- Holds two spray nozzles, level and 272 mm apart, under a drone's rotor.
- Datum: the boom's middle.
- There a clamp with a 22 mm bore grips it over 64 mm. One of the clamp's M4 bolts crosses the middle, level and at right angles to the boom.
- Each nozzle has an upright 10 mm stem at 136 from the middle. An 18 mm shoulder bears from below and a nut from above; the stem suits a grip of 22 mm. The nozzle's lowest point is 107 mm below the boom's axis.
- Liquid comes by hose from outside.
- Load: a knock of 50 N at one nozzle, from any side.
- Every gram hangs far out on an arm, so keep it light.
- Crop chemicals, daily washing.
- 1,200 a year.

Clamp and nozzles both ask for 22 mm outside, so this is a length of round tube; what remains to choose is wall, length and alloy.

A 1 mm wall in 6061-T6 is enough. A 50 N knock at a nozzle gives 6.8 N m at the middle. With the bolt hole on the stretched side, some 241 mm³ of section modulus remain there, so the stress is 28 MPa, before counting the clamp's support. A knock along the boom at a nozzle's lowest point, 107 mm down, puts 5.4 N m on the tube at the stem's holes. Some 152 mm³ remain there, so the stress is 35 MPa, still far below the alloy's yield point of some 240 MPa. The boom then weighs about 53 g; a 2 mm wall would nearly double that.

It is sawn to 300 mm, which leaves 5 mm of tube beyond each nozzle's shoulder. The stems pass through 10.2 mm holes in both walls, so the tube itself keeps the nozzles upright and parallel. The middle bolt's 4.5 mm hole runs at right angles to these and sets the spray's direction at assembly. Anodising guards it against the chemicals.

CAD program (FreeCAD, mm):

```python
"""Nozzle boom. z runs along it from its middle; x is upright in use, along the nozzles' stems."""

import FreeCAD as App
import Part
from FreeCAD import Vector

CLEAR = {3: 3.4, 4: 4.5, 5: 5.5}  # clearance holes
GEAR_D = 22
BOOM_WALL = 1
BOOM_L = 300
NOZZLE_X = 136
NOZZLE_STEM = 10


def round_tube(wall, start, end, holes):
    """A length of round tube along z, with cross holes: (z, diameter, the axis they run along)."""
    base = Vector(0, 0, start)
    tube = Part.makeCylinder(GEAR_D / 2, end - start, base)
    tube = tube.cut(Part.makeCylinder(GEAR_D / 2 - wall, end - start, base))
    for z, size, axis in holes:
        direction = Vector(1, 0, 0) if axis == "X" else Vector(0, 1, 0)
        tube = tube.cut(Part.makeCylinder(size / 2, 2 * GEAR_D, Vector(0, 0, z) - direction * GEAR_D, direction))
    return tube


BOOM = (BOOM_WALL, -BOOM_L / 2, BOOM_L / 2, [(-NOZZLE_X, NOZZLE_STEM + 0.2, "X"), (0, CLEAR[4], "Y"), (NOZZLE_X, NOZZLE_STEM + 0.2, "X")])

result = round_tube(*BOOM)
Part.show(result)
```
